A 6205 bearing locates the rotor of a servo motor, and its outer ring, 52 mm across, has to be held down in its seat against up to 150 N of thrust and rotor weight. The ring stands 0.2 mm proud of the hub round it; its solid face begins at 43.4 mm diameter, and everything inside that turns or is thin sheet. Four M4 threads, 10 mm deep, wait in the hub on a 64 mm circle at 90 degrees, for M4 x 12 screws, and the winding begins 8.5 mm beyond the bearing's face, inside a 92 mm bore. The place is dry but warm, and 1,500 are needed a year.

A plain flat ring does this, because the bearing stands proud: the screws pull the ring onto the bearing before it can meet the hub.

The bore is 46 mm. It bears on the outer 3 mm of the bearing's face and stays clear of the thin shield and the inner ring. The outside is 76 mm, which leaves 3.75 mm of metal beyond the 4.5 mm screw holes.

S355, 3 mm thick, is ample for 150 N, under 40 N a screw. The screws then reach almost 9 mm into their threads, and button heads 2.2 mm high end 3.3 mm short of the winding.

With no bends and only round cuts, it comes straight off the laser. A stamping tool would take long to repay at 1,500 a year. Tumbling takes off the burrs, which could otherwise drop into the bearing, and zinc keeps off rust.

The model, in build123d:

```python
"""Bearing retainer."""

import math
from build123d import *

CLEARANCE = {2.5: 2.9, 4: 4.5, 5: 5.5}
RETAINER_D, RETAINER_BORE, RETAINER_T = 76, 46, 3
RETAINER_CIRCLE = 64
COVER_SCREW = 4


def polar(radius, angle):
    return radius * math.cos(math.radians(angle)), radius * math.sin(math.radians(angle))


RETAINER_BOLTS = [polar(RETAINER_CIRCLE / 2, 90 * k) for k in range(4)]  # over the hub's threads

with BuildPart() as retainer:
    with BuildSketch():
        Circle(RETAINER_D / 2)
        Circle(RETAINER_BORE / 2, mode=Mode.SUBTRACT)
        with Locations(*RETAINER_BOLTS):
            Circle(CLEARANCE[COVER_SCREW] / 2, mode=Mode.SUBTRACT)
    extrude(amount=RETAINER_T)

result = retainer.part
```
